The neck joins a robot's wrist to the steel tube that rolls it, and turns in the forearm's nose. Distances run from the wrist's centre back toward the elbow.

- Wrist case: rear face at 52 mm, a 74 mm bore in it, four M6 threads on an 87 mm circle.
- Inside, a 40 x 52 x 7 mm bearing at 40 to 47 mm; it slides in, and a spring holds it toward the elbow.
- A 35 mm tube turns through the middle; as far back as 50 mm it is 40 mm across, to carry that bearing.
- Two bearings of 50 mm bore, at 72 to 79 and 93 to 100 mm, clamped by an M50 x 1.5 lock nut 11 mm wide.
- A seal lip on 55 mm diameter, between 63 and 71 mm. The fixed housing, 76 mm across there, ends at 63 mm.
- Roll tube, 45 x 2.5 mm steel, ends at 146 mm.
- A 4 mm gauge pin passes 46 mm off the axis to set zero.
- 40 N m of torque, about 30 N m of bending. 30 a year.

Everything here shares one axis, so I make one turned piece. I weld it to the roll tube, so the steel is S355, which welds well. The bearing seat and the seal's track are ground after welding, so the weld can't pull them out of line.

From the front: a 12 mm spigot of 73.96 mm centres the case, and a 100 mm flange, 8 mm thick, takes four M6 screws and the gauge pin's hole. It ends at 60 mm, 3 mm clear of the fixed housing. The screws need 10 mm socket heads: these reach back to 66 mm, beside the housing, and clear it by only 0.5 mm. Inside the spigot a 52.02 mm bore, 7 mm deep, lets the bearing slide to a shoulder.

Behind come the 55 mm seal track, whose step stops the bearings, the 50 mm seat, a relief groove and the thread. A wheel can't grind a sharp corner between seat and step: it leaves a radius that can hold the bearing's ring, whose own edge may be rounded by only 0.3 mm, off the step. So the seat ends at the step in an undercut 2 mm wide and 0.3 mm deep, where the wheel runs out; the front bearing, 7 mm wide, keeps 5 mm of seat. The 40 mm bore clears the inner tube by 2.5 mm all round, and by 1 mm where it narrows at the rear. The wall is 2.5 mm behind the thread, the same as the roll tube's; 40 N m shears it with only 6 MPa. An 8 mm spigot centres the roll tube for welding.

The model, in CadQuery:

```python
"""Wrist neck. The origin is the wrist's centre and z points away from the elbow, so the brief's distances are negative here."""

import cadquery as cq

FOREARM = 1120
WRIST_PIN = 4
ROLL_ZERO = (46, 0)
SLIP = 0.02
TUBES = [{"d": 45, "wall": 2.5, "start": -115, "end": FOREARM - 146, "journal": 40, "hub": 20}, {"d": 35, "wall": 3, "start": -92, "end": FOREARM - 75, "journal": 25, "hub": 21},
         {"d": 22, "wall": 2.5, "start": -68, "end": FOREARM - 65, "journal": 12, "hub": 21}]
TUBE_SPIGOT = 8
CASE_R = 50
CASE_REAR = 52
PORT = 74
PORT_CIRCLE = 87
CLEAR = {3: 3.4, 4: 4.5, 5: 5.5, 6: 6.6, 8: 9, 10: 11, 12: 13.5, 16: 17.5, 20: 22}
BEARINGS = {"6810": (50, 65, 7), "6808": (40, 52, 7), "16005": (25, 47, 8), "6201": (12, 32, 10), "6002": (15, 32, 9), "6902": (15, 28, 7), "6202": (15, 35, 11)}


def turned(*outline):
    """A body of revolution about z from (diameter, z) corners; a third figure chamfers that corner."""
    points = []
    for k, (d, z, *edge) in enumerate(outline):
        here = cq.Vector(d / 2, z)
        beside = [cq.Vector(n[0] / 2, n[1]) for n in (outline[k - 1], outline[(k + 1) % len(outline)])]
        points += [here + (n - here).normalized() * edge[0] for n in beside] if edge else [here]
    return cq.Workplane("XZ").polyline(points).close().revolve(360, (0, 0), (0, 1))


TUBE_BORES = [tube["d"] - 2 * tube["wall"] - 0.2 for tube in TUBES]
NECK_THREAD = (-116, -102)
NECK_BORE = BEARINGS["6808"][1] + SLIP  # the 40 x 52 mm bearing slides in here, and its spring holds it on the shoulder
NECK_SEAT, NECK_TRACK = (50, -99, -72), (55, -72, -60)  # diameter, from and to, under the bearings and under the seal
NECK_UNDERCUT = (2, 0.3)  # width and depth, where the grinding wheel runs out at the bearings' step

tube, spigot, seam = TUBES[0]["d"], TUBE_BORES[0], TUBES[0]["end"] - FOREARM
(seat, rear, step), (track, _, front), (wide, deep) = NECK_SEAT, NECK_TRACK, NECK_UNDERCUT
neck = turned(
    (37, seam - TUBE_SPIGOT), (spigot, seam - TUBE_SPIGOT, 0.5), (spigot, seam), (tube, seam), (tube, NECK_THREAD[0]),
    (50, NECK_THREAD[0], 1), (50, NECK_THREAD[1]), (47.5, NECK_THREAD[1]), (47.5, rear), (seat, rear), (seat, step - wide),
    (seat - 2 * deep, step - wide), (seat - 2 * deep, step), (track, step, 0.5), (track, front),
    (2 * CASE_R, -60, 1), (2 * CASE_R, -CASE_REAR, 0.5), (PORT - 0.04, -CASE_REAR), (PORT - 0.04, -40, 0.5),
    (NECK_BORE, -40, 0.5), (NECK_BORE, -47), (48, -47), (48, -52), (40, -60), (40, seam + 10), (37, seam + 5),
)

flange = cq.Workplane("XY", origin=(0, 0, -CASE_REAR))
neck = neck.copyWorkplane(flange).polarArray(PORT_CIRCLE / 2, 45, 360, 4).hole(CLEAR[6], 8)
neck = neck.copyWorkplane(flange).pushPoints([ROLL_ZERO]).hole(WRIST_PIN, 8)

result = neck
```
